Three flexible cables, 12, 6 and 5 mm thick, hang in a free loop between a truck's steered motor and its chassis, and this part grips their fixed end. They must stand upright in a row, 44 mm in front of a vertical steel chassis plate and 30 mm apart with the thick one in the middle, held by one M20 × 1.5 and two M12 × 1.5 cable glands with 8 mm of thread and hexagons 25 and 15 mm across flats. The motor swings past 90 mm from the plate, only the cables' own pull acts, and the yearly need is 200.

The cables leave upwards, so the glands want a level plate. A flat piece of S355, laser-cut and welded by its back edge to the chassis plate, needs no bend or screws.

It is 7.9 mm thick because the glands screw straight into it: that uses their full 8 mm of thread, about five turns, and saves lock nuts underneath that a spanner would hardly reach.

The shelf is 66 mm deep, which leaves 22 mm in front of the glands' centres and 24 mm to the swinging motor. At 100 mm wide it has 20 mm outside each small gland's centre. With 30 mm between centres, the hexagons keep about 7 mm apart even corner to corner. The front corners are rounded to 12 mm so that a hanging cable does not catch on them.

CAD program (CadQuery, mm):

```python
"""Loop shelf.

The origin is the middle gland's centre, on the underside; z points up, and the chassis plate's face is at x = -44.06.
REAR_X and LOOP_X are the truck's own measures, from the heel of its forks.
"""

import cadquery as cq

SIDES = (-1, 1)  # near, far
T8 = 7.94
REAR_X = 183
REAR_FACE = REAR_X + T8
LOOP_X = 235
LOOP_LANE = 30
SHELF = (66, 100)


def make_loop_shelf():
    (deep, wide), back = SHELF, REAR_FACE - LOOP_X
    return (
        cq.Workplane("XY")
        .box(deep, wide, T8, centered=(False, True, False))
        .translate((back, 0, 0))
        .edges("|Z and >X")
        .fillet(12)
        .faces(">Z")
        .workplane(origin=(0, 0, 0))
        .hole(20)  # M20 x 1.5
        .pushPoints([(0, s * LOOP_LANE) for s in SIDES])
        .hole(12)  # M12 x 1.5
    )


result = make_loop_shelf()
```
